One leg of our workbench is cut from a short piece and ends 220 mm above the floor. Design what carries it down to the floor. The leg is oak, 140 mm wide along the bench and 90 mm deep, with its grain upright. Its front face is free for joining, and we'll drill the leg to suit you; the other faces are taken.

Worst load is 3 kN straight down, with 300 N sideways at the floor. Boards hang in front of the leg down to 570 mm above the floor, so stay below that there. Up to 60 mm in front of the leg's face is free. The shop is dry but unheated. We need 60 a year, and have a lathe and a router.

The leg's end can stand on a shoulder, but end grain glued to end grain won't resist the sideways load: 300 N x 0.22 m = 66 N·m at the joint. So the foot also needs a long-grain lap on the free front face.

I turn a 140 mm oak round and saw away its back above 220 mm; the shoulder is 95 mm deep, more than a router's cutter reaches. That leaves a square shoulder and a cheek that runs up to 560 mm, below the hanging boards. The cheek's inner face is then planed flat for the glue, and pared with a chisel next to the shoulder. The lap is about 130 x 340 mm, plenty for glue.

The round's axis sits 20 mm forward of the leg's, so the foot stands 45 mm in front of the leg. From 250 to 320 mm the cheek slopes back to 25 mm thick. Seven 5 mm nails hold it, all at least three diameters from an edge. The bottom rim is rounded 8 mm so it doesn't splinter when dragged.

The part in OpenSCAD (millimetres):

```openscad
// Front left foot.

$fn = 96;

LEG_D = 90;
FRONT_LEFT_FOOT = 220;
LOG_D = 140;
LOG_Y = -20; // from the leg's axis to the round's, which is the origin
LOG_END_R = 30;
FOOT_EDGE = 8;
CHEEK_TOP = 560;
CHEEK_T = 25;
HEWN_FROM = 250;
HEWN_FLAT = 320;
LAP_Y = -LEG_D / 2 - LOG_Y;
NAIL_D = 5;
CHEEK_NAILS = [for (z = [505, 450, 395], x = [-30, 30]) [x, z], [0, 340]];
height = FRONT_LEFT_FOOT;
eps = 1;

module foot() {
    rotate_extrude($fn = 192)
        hull() {
            square([1, CHEEK_TOP]);
            translate([LOG_D / 2 - LOG_END_R, CHEEK_TOP - LOG_END_R])
                circle(r = LOG_END_R);
            translate([LOG_D / 2 - FOOT_EDGE, FOOT_EDGE])
                circle(r = FOOT_EDGE);
        }
}

module lap() {
    translate([-LOG_D / 2 - 1, LAP_Y, height])
        cube([LOG_D + 2, LOG_D, CHEEK_TOP]);
}

face = LAP_Y - CHEEK_T;

module hewn() {
    rotate([90, 0, 90])
        linear_extrude(2 * LOG_D, center = true)
            polygon([
                [-LOG_D / 2 - 1, HEWN_FROM],
                [face, HEWN_FLAT],
                [face, CHEEK_TOP + eps],
                [-LOG_D / 2 - 1, CHEEK_TOP + eps]
            ]);
}

module nails() {
    for (p = CHEEK_NAILS)
        translate([p[0], 0, p[1]])
            rotate([90, 0, 0])
                cylinder(d = NAIL_D, h = 2 * LOG_D, center = true);
}

difference() {
    foot();
    lap();
    hewn();
    nails();
}
```
